Background: under a drone's dome, the flight controller needs a small platform isolated from rotor vibration. Sixty a year.

Requirements, from the dome's centre, x right and y to the rear:
- It stands on four rubber buffers, 8 mm across, at (±18, ±59), each with an M3 thread from above.
- It carries a controller of 44 × 85 mm and 40 g, centred, on a foam pad of the same outline.
- Four dome posts, 6 mm thick, rise past it at (±29, ±29). It must not touch them when it sways.
- Bundles of leads rise at (0, ±53 to ±62) from below to the controller's top and need a free way.
- Air is warm and may be damp.

The posts leave 52 mm between them. A deck 48 mm wide keeps 2 mm to each for sway and still carries the whole 44 mm controller. It is 130 mm long, to reach past the buffers.

The leads come up between the buffers at both ends. A notch there, 26 mm wide and 17 mm deep, lets them pass and leaves an arm 11 mm wide for each buffer's screw.

Two windows of 26 × 32 mm take out weight under the pad. Bars of 10 and 11 mm stay across the deck, so the pad rests on metal at its ends, its middle and along both sides.

The load is 40 g, so 1.5 mm of 5052 sheet is ample. It resists damp well, and with no bends the part is one laser cut, then deburred and anodised.

CAD program (CadQuery, mm):

```python
"""Avionics deck."""

import cadquery as cq

M3_HOLE = 3.4
STANDOFF_AT = (18, 59)
DECK, DECK_T = (48, 130), 1.5
DECK_NOTCH, DECK_WINDOW, DECK_WINDOW_PITCH = (26, 34), (26, 32), 42
SIDES = (-1, 1)


def corners(x, y):
    return [(i * x, j * y) for i in SIDES for j in SIDES]


windows = (
    cq.Workplane("XY")
    .rarray(1, DECK_WINDOW_PITCH, 1, 2)
    .rect(*DECK_WINDOW)
    .extrude(DECK_T)
    .edges("|Z")
    .fillet(5)
)

deck = (
    cq.Workplane("XY")
    .rect(*DECK)
    .extrude(DECK_T)
    .rarray(1, DECK[1], 1, 2)
    .rect(*DECK_NOTCH)
    .cutBlind(DECK_T)
    .edges("|Z")
    .fillet(4)
    .cut(windows)
    .pushPoints(corners(*STANDOFF_AT))
    .circle(M3_HOLE / 2)
    .cutBlind(DECK_T)
)

result = deck
```
